Under a mobile robot, each drive wheel sits on a rocking arm. This part holds the outer end of that arm's pivot and hangs from a 5 mm steel chassis plate.

Requirements, from the pivot axis:
- The plate's underside is 46 mm above.
- A ground steel sleeve, 14 mm in diameter, must slide in through this part from outside. It ends against a second lug whose near face is 22.2 mm from this part's inner face. Both must line up once the chassis is finished.
- The drive wheel, 125 mm in diameter, has its axle 102 mm ahead and 47.5 mm below.
- Loads: up to 2,200 N up or down on the sleeve, and 320 N sideways from the arm against the inner face.
- Yearly need: 200, for indoor use.

Sideways force decides the thickness. 320 N on a 46 mm lever gives 14.7 N m at the plate; a section 36 mm wide and 6 mm thick sees 14,700 / 216 = 68 MPa, which S235 carries easily. The sleeve presses on the bore with 2,200 / (14 x 6) = 26 MPa.

The lug is cut by laser and welded to the plate. A tab, 20 mm wide and 4 mm high, sets it in a slot, so it needs no separate locating fixture. The tab is shorter than the plate is thick and stays below the top face. Its corners are chamfered to find the slot.

Welding would pull a finished bore out of line. The 14.02 mm bore is therefore drilled and reamed afterwards, in one set-up with the opposite lug's M8 thread. The lower corners have a 16 mm radius, and the wheel stays about 30 mm away from them.

The model, in FreeCAD:

```python
"""Outer lug. The pivot axis is z, the height lies along y, and the inner face is at z = 0."""

import FreeCAD as App
import Part
from FreeCAD import Vector

PLATE_Z = 156
SWING_PIVOT = (-140, 110)
LUG_W = 36
OUTER_LUG_T = 6
LUG_TAB = (20, 4)
PIVOT_SLEEVE = (14, 8.2, 29)  # it slides through the outer lug and is clamped to the inner one

LUG_BORE = Part.makeCylinder((PIVOT_SLEEVE[0] + 0.02) / 2, OUTER_LUG_T)

high = PLATE_Z - SWING_PIVOT[1]
side, tab, top = LUG_W / 2, LUG_TAB[0] / 2, high + LUG_TAB[1]

# Plate and tab in one outline, with 1 mm chamfers on the tab
points = [
    (-side, -side), (side, -side), (side, high),
    (tab, high), (tab, top - 1), (tab - 1, top),
    (-tab + 1, top), (-tab, top - 1), (-tab, high),
    (-side, high),
]
outline = Part.makePolygon([Vector(x, y, 0) for x, y in points + points[:1]])
lug = Part.Face(outline).extrude(Vector(0, 0, OUTER_LUG_T))

# Round the two upright edges at the pivot end
corners = [
    e for e in lug.Edges
    if abs(e.CenterOfMass.y + side) < 0.01 and abs(e.CenterOfMass.z - OUTER_LUG_T / 2) < 0.01
]
lug = lug.makeFillet(16, corners)

result = lug.cut(LUG_BORE)
Part.show(result)
```
